- Top plate of a robot's round torso. It carries the head's turning drive and braces the arm's mounting plate. Datum: pan axis; x toward the arm.
- M6 threads below: (155.7, ±24), (155.7, ±58), (−128, ±112), (76, 3), (120, 3).
- Bearing housing: 50 mm body through the plate; flange below with 4.5 mm holes on a 60 mm circle, at 45°.
- Motor below at (−56, 0): 22 mm pilot, four M3 threads on a 28 mm circle, at 45°.
- Two 4 mm sensors: radius 37, at ±100°.
- M4 screws further down need a long key from above: radius 174, at ±42°, ±128°, ±168°.
- Surrounding shell: 201 mm inside radius.
- Load: 600 N outward from the arm's plate; a 4.5 kg head centred 120 mm off the axis.
- Indoors; two a year.

The plate ties the arm's mounting to the torso's structure and keeps motor and bearing housing at their gear distance. Everything lies in one plane, so it is laser-cut aluminium, drilled and tapped.

Stock of 6.35 mm gives the housing's M4 screws, which come from below, enough thread in the plate itself. The radius is 200 mm, 1 mm clear of the shell.

The arm's 600 N is light work. Even through the narrow strip beside the central bore and the sensors' holes, 71 mm of metal in all, it makes about 1.3 MPa. So two windows of 170 x 84 mm can go, which saves about 0.46 kg high up on the robot.

The central bore is 50.2 mm and the motor's 22.2 mm. Cutting both in one set-up puts their centres 56 mm apart. But each bore is 0.2 mm wider than what sits in it, so the gear distance can still be 0.2 mm out. The housing's screws are therefore tightened last, from below, with the gears in mesh and a little play felt all round. The sensors sit in 4.1 mm holes. Six 10 mm holes near the rim let the long key down to the hidden screws.

The model, in CadQuery:

```python
"""Torso roof."""

import math
import cadquery as cq

SHOULDER_OUT = 292
A1_FACE = -66
PAN_RANGE = (-90, 90)
OVERRUN = 2
PAN_SWITCH_REACH = 5  # a magnet trips its end switch from so far to the side
BAND_TOP = 1100
PLATE = 6.35
ROOF_R, ROOF_Z = 200, BAND_TOP - PLATE
TORSO_POSTS = [(-128, 112), (-128, -112)]
SHOULDER_PLATE_T = 12
SHOULDER_PLATE_SCREWS = (-58, -24, 24, 58)
WEB_Y = 3
WEB_ROOF_X = (76, 120)
MODULE = 1
PAN_GEARS = (28, 84)
PAN_HOUSING_D, PAN_PCD, PAN_SWITCH_R = 50, 60, 37
HEAD_MOTOR_PILOT, HEAD_MOTOR_PCD = 22, 28
J25_FACE = -43.3  # the output face
J25_MOUNT = 21  # the face that seats on the link
CLEAR = {3: 3.4, 6: 6.6}


def past_end(radius, reach):
    """The angle from a range's end to its end switch."""
    return OVERRUN + round(math.degrees(reach / radius))


def polar(r, angle):
    return r * math.cos(math.radians(angle)), r * math.sin(math.radians(angle))


A1_MOUNT = SHOULDER_OUT + A1_FACE + J25_FACE - J25_MOUNT
PLATE_SCREWS = [(A1_MOUNT - SHOULDER_PLATE_T / 2, y) for y in SHOULDER_PLATE_SCREWS]
WEB_ROOF_SCREWS = [(x, WEB_Y) for x in WEB_ROOF_X]
BAND_BLOCK_R = 174
BAND_BLOCKS = {side: (42 * side, 128 * side) for side in (-1, 1)}  # their angles on the front and the rear half
PANEL_FEET = [polar(BAND_BLOCK_R, angle) for angle in (-12, 12)]
PAN_CENTRES = MODULE * sum(PAN_GEARS) / 2
PAN_PAST_END = past_end(PAN_SWITCH_R, PAN_SWITCH_REACH)
PAN_SWITCHES = [polar(PAN_SWITCH_R, end) for end in (PAN_RANGE[0] - PAN_PAST_END, PAN_RANGE[1] + PAN_PAST_END)]
KEY_HOLES = [polar(BAND_BLOCK_R, a) for a in BAND_BLOCKS[1] + BAND_BLOCKS[-1]] + [(-x, y) for x, y in PANEL_FEET]

top = ROOF_Z + PLATE
windows = (
    cq.Workplane("XY", origin=(0, 0, ROOF_Z))
    .pushPoints([(0, -106), (0, 106)])
    .rect(170, 84)
    .extrude(PLATE)
    .edges("|Z")
    .fillet(30)
)
roof = (
    cq.Workplane("XY", origin=(0, 0, ROOF_Z))
    .circle(ROOF_R)
    .extrude(PLATE)
    .cut(windows)
    .faces(">Z")
    .workplane(origin=(0, 0, top))
    .pushPoints([(0, 0)])
    .hole(PAN_HOUSING_D + 0.2)
    .polarArray(PAN_PCD / 2, 45, 360, 4)
    .hole(4)
    .pushPoints(PAN_SWITCHES)
    .hole(4.1)
    .pushPoints(KEY_HOLES)
    .hole(10)  # a long key reaches the band's screws
    .pushPoints(PLATE_SCREWS + TORSO_POSTS + WEB_ROOF_SCREWS)
    .hole(CLEAR[6])
    .center(-PAN_CENTRES, 0)
    .pushPoints([(0, 0)])
    .hole(HEAD_MOTOR_PILOT + 0.2)
    .polarArray(HEAD_MOTOR_PCD / 2, 45, 360, 4)
    .hole(CLEAR[3])
)

result = roof
```
